Push-pull rod between a crank in a walking robot's calf and its foot, 6,000 a year.

- At each end it screws into a bought rod end: M5 female thread 11 mm deep, with its mouth 27 mm from the ball's centre.
- Both rod ends are bolted on across the leg, so their eyes must line up. Each tilts 22° on its ball, and the ankle uses up to 18° of that.
- The balls' centres must be 211 mm apart. This length sets the foot's angle, and there is no adjustment in the leg.
- Force: up to 800 N, pushing as well as pulling, reversing at every step.
- The rod swings close to the leg's strut, so it should be slim.
- It is partly visible, and works in dry rooms.

Pushing is the hard case, because a slim rod buckles. At Ø6 in steel, pinned 211 mm apart, it holds π² × 210,000 × 63.6 / 211² = 2,960 N, 3.7 times the 800 N.

So it is plain Ø6 bright bar in C45, with an M5 thread turned on each end and then blackened. Only the ends need machining.

The length has to be right without adjustment in the leg. The lower thread therefore ends at a shoulder that seats on the rod end's mouth. The upper shoulder stands 5 mm back from the other mouth, which leaves room for a lock nut: 152 + 5 + 2 × 27 = 211. Each thread goes 9 mm into its rod end, so it doesn't bottom in the 11 mm hole. A Ø3.8 relief behind each thread lets the tool run out, and the lower shoulder seat; there the stress is 800 / 11.3 = 71 MPa. Thread locker keeps the joints from working loose.

The nut is there to line up the eyes: with both shoulders seated they would stop at any angle, up to 90° apart, and the two balls take up 2 × 22 = 44° at most, even with the ankle still. So the upper threaded end is 14 mm long, and takes a thin M5 nut, 2.7 mm high, against the rod end. The eyes line up at every half turn, or 0.4 mm, so that rod end is set within 0.2 mm of the 211 mm on the bench, and locked there. On the foot's 30 mm lever, 0.2 mm is 0.4° at most. The nut lies in the calf, above the strut.

The part in build123d (millimetres):

```python
"""Long ankle rod."""

from types import SimpleNamespace as Sizes
from build123d import *

def turned(profile, plane=Plane.XY):
    """A solid of revolution from (r, z) corners, about the plane's normal."""
    return plane * Solid.revolve(Face(Wire.make_polygon([(r, 0, z) for r, z in profile])), 360, Axis.Z)


def revolved(profile):
    """Revolves (r, z) corners about z in the part that is being built."""
    add(turned(profile))


ROD_END = Sizes(bore=5, ball=11.1, width=8, eye=16, eye_width=4.5, length=27, thread=11, neck=9)  # it tilts 22 degrees; the ankle asks for 18
ROD_LENGTHS, ROD_D, ROD_THREAD = {"Long": 211, "Short": 142}, 6, 9  # ROD_THREAD: from a rod end's mouth to the tip
NUT_ROOM = 5  # between the upper rod end and its shoulder: a thin M5 nut of 2.7, and the relief


def rod_profile(name):
    """z = 0 is the upper ball's centre."""
    top, bottom, r, t = -ROD_END.length - NUT_ROOM, ROD_END.length - ROD_LENGTHS[name], ROD_D / 2, ROD_END.bore / 2
    end = lambda z, k, thread: [(0, z + k * thread), (t - 0.6, z + k * thread), (t, z + k * (thread - 0.6)), (t, z + k * 2), (t - 0.6, z + k * 2), (t - 0.6, z), (r, z)]
    return end(top, 1, ROD_THREAD + NUT_ROOM) + end(bottom, -1, ROD_THREAD)[::-1]


name = "Long"

with BuildPart() as rod:
    revolved(rod_profile(name))

result = rod.part
```
